A robot's front camera looks out through a routed window, 65.2 x 67.2 mm, in a 4.3 mm plastic wall that can't carry screws. Design the part that fills the window's edge, holds the camera from behind and keeps its lens at least 10 mm back from the wall's outer face. The camera weighs 60 g. It has a 58 x 60 mm mounting plate, 3 mm thick, with four holes 50 mm apart across and 44 mm up. Its lens is 22 mm wide, sits 10 mm below the plate's middle and stands 16 mm forward of the plate. The view is wide-angle. Indoor use, 100 a year.

Flanged partway along, tapered inside and wanted only 100 times a year: I print this in PA12 powder and paint it. The body is 64 x 66 mm, which leaves 0.6 mm all round in the window, and an 80 x 82 mm flange behind the wall gives 7.4 mm of bonding face on every side.

The body is 30 mm deep. With the camera's plate on its back, the lens ends 14 mm behind the wall's face. Inside, the opening widens from 40 x 54 mm at the back to 60 x 62 mm in front, so the walls lean away from the view. It is taller than wide at the back because the lens sits low.

The narrow back also leaves 12 mm of material each side for the screws. Four 2.3 mm holes, 9 mm deep, take 2.9 mm tapping screws directly, with no inserts.

The part in CadQuery (millimetres):

```python
"""Camera pocket. Bonded into the front window from inside; the camera closes its back."""

import math
import cadquery as cq

UPPER_WALL = 4.3
ROUTED_R = 3.5  # corners of the flange, the same as the routed window's
WINDOW_W = 60
WINDOW_H = 62
POCKET_D = 30
POCKET_WALL = 2
POCKET_BACK = (40, 54)
POCKET_RIM = 8
EYE_SCREWS = [(x, y) for x in (-25, 25) for y in (-22, 22)]


def drill(d, depth):
    """A blind hole with its drill point, going up from the origin."""
    r = d / 2
    profile = [(0, 0), (r, 0), (r, depth), (0, depth + 0.3 * d)]
    return cq.Workplane("XZ").polyline(profile).close().revolve(360, (0, 0), (0, 1))


def opening(width, height, radius=ROUTED_R):
    return cq.Sketch().rect(width, height).vertices().fillet(radius).reset()


def side(start, end, z):
    """A straight piece of an opening's outline, or the round of its corner."""
    (x1, y1), (x2, y2) = start, end
    if x1 == x2 or y1 == y2:
        return cq.Edge.makeLine(cq.Vector(x1, y1, z), cq.Vector(x2, y2, z))
    inner_x, outer_x = sorted((x1, x2), key=abs)
    inner_y, outer_y = sorted((y1, y2), key=abs)
    k = math.sqrt(0.5)
    middle = cq.Vector(inner_x + k * (outer_x - inner_x), inner_y + k * (outer_y - inner_y), z)
    return cq.Edge.makeThreePointArc(cq.Vector(x1, y1, z), middle, cq.Vector(x2, y2, z))


def outline(points, z):
    return [side(a, b, z) for a, b in zip(points, points[1:] + points[:1])]


def corner(seams, sx, sy):
    return [((sx * a, sy * b), (sx * c, sy * d)) for (a, b), (c, d) in seams]


def funnel():
    """The room for the view, ruled from the window to the back; both ends have corners of radius 1."""
    x, y = WINDOW_W / 2, WINDOW_H / 2
    u, v = POCKET_BACK[0] / 2, POCKET_BACK[1] / 2

    # seams of one corner, each from a point at the window to a point at the back
    first = ((x, y - 1), (u, u * (y - 1) / x))
    last = ((y * (u - 1) / v, y), (u - 1, v))
    three = [first, ((x - 1, y), (u, v - 1)), last]
    four = [first, ((x - 1, y), (u, u * y / (x - 1))), ((y * u / (v - 1), y), (u, v - 1)), last]
    seams = (
        corner(three, 1, 1)
        + corner(three, -1, 1)[::-1]
        + corner(three, -1, -1)
        + corner(four, 1, -1)[::-1]
    )

    front = outline([a for a, b in seams], 0)
    back = outline([b for a, b in seams], -POCKET_D)
    faces = [cq.Face.makeRuledSurface(a, b) for a, b in zip(front, back)]
    ends = [cq.Face.makeFromWires(cq.Wire.assembleEdges(edges)) for edges in (front, back)]
    return cq.Workplane(obj=cq.Solid.makeSolid(cq.Shell.makeShell(faces + ends)))


wide, high = WINDOW_W + 2 * POCKET_WALL, WINDOW_H + 2 * POCKET_WALL

pocket = cq.Workplane("XY").placeSketch(opening(wide, high, 3)).extrude(-POCKET_D)

flange = (
    cq.Workplane("XY", origin=(0, 0, -UPPER_WALL))
    .placeSketch(opening(wide + 2 * POCKET_RIM, high + 2 * POCKET_RIM))
    .extrude(-3)
)

pocket = pocket.union(flange).cut(funnel())

eye_hole = drill(2.3, 9)
for x, y in EYE_SCREWS:
    pocket = pocket.cut(eye_hole.translate((x, y, -POCKET_D)))

result = pocket
```
